Our rover's tyres are bought with a foam insert and want a plain cylindrical seat, 82 mm in diameter and 35 mm wide, with a shoulder at each side. They are bonded on. Please design the ring that gives them that seat.

It is carried from the outboard side only, by a dished wheel disc. The disc has a spigot 80.32 mm in diameter that enters the ring by 4.5 mm, and an 88 mm edge that stands against the ring's end. The inboard side must stay open, because the wheel's fixed bracket and motor reach in there; leave at least 78 mm of clear bore.

Torque reaches 1.5 N m. In a drop off a kerb one wheel can take 120 N. Mass at the wheel hurts, so keep it light. The rover needs six, which makes sixty a year.

The disc's edge already forms the outboard shoulder, so the ring needs only the inboard one. That leaves a plain tube with one flange, which can be turned from 6061 tube in a single chucking and parted off, then anodised.

The seat is 82 mm outside. Inside it is 80.4 mm, so the wall is 0.8 mm and the disc's spigot has 0.04 mm all round for adhesive. The flange is 86 mm across and 1.5 mm thick, and stops the tyre's bead from walking inboard.

The bond carries everything to the disc. At 1.5 N m the force at the spigot is 1,500 / 40 = 37 N, on more than 1,000 mm² of glue, or under 0.04 MPa. No screws are needed, and the bore stays open for bracket and motor. The outboard end is chamfered inside and out, to lead in the spigot and the tyre.

The model, in build123d:

```python
"""Rim."""

from build123d import *

TYRE_HALF = 19
BEAD_Z = 17.5
SEAT_R, RIM_IN_R, RIM_FLANGE_R = 41, 40.2, 43
RIM = [(RIM_IN_R, -TYRE_HALF), (RIM_FLANGE_R, -TYRE_HALF), (RIM_FLANGE_R, -BEAD_Z), (SEAT_R, -BEAD_Z), (SEAT_R, BEAD_Z - 0.2),
       (SEAT_R - 0.2, BEAD_Z), (RIM_IN_R + 0.2, BEAD_Z), (RIM_IN_R, BEAD_Z - 0.2)]


def outline(corners):
    """A face through corners (x, y) or (x, y, radius)."""
    area = sum(a[0] * b[1] - a[1] * b[0] for a, b in zip(corners, [*corners[1:], corners[0]]))
    with BuildSketch() as face:
        Polygon(*[c[:2] for c in corners[::1 if area > 0 else -1]], align=None)
        for x, y, *radius in corners:
            if radius:
                fillet(face.vertices().sort_by_distance((x, y, 0))[0], radius[0])
    return face.sketch


def turned(profile):
    """Revolves corners (radius, z) into the part being built."""
    revolve(Plane.XZ * outline(profile), Axis.Z)


with BuildPart() as rim:
    turned(RIM)

result = rim.part
```
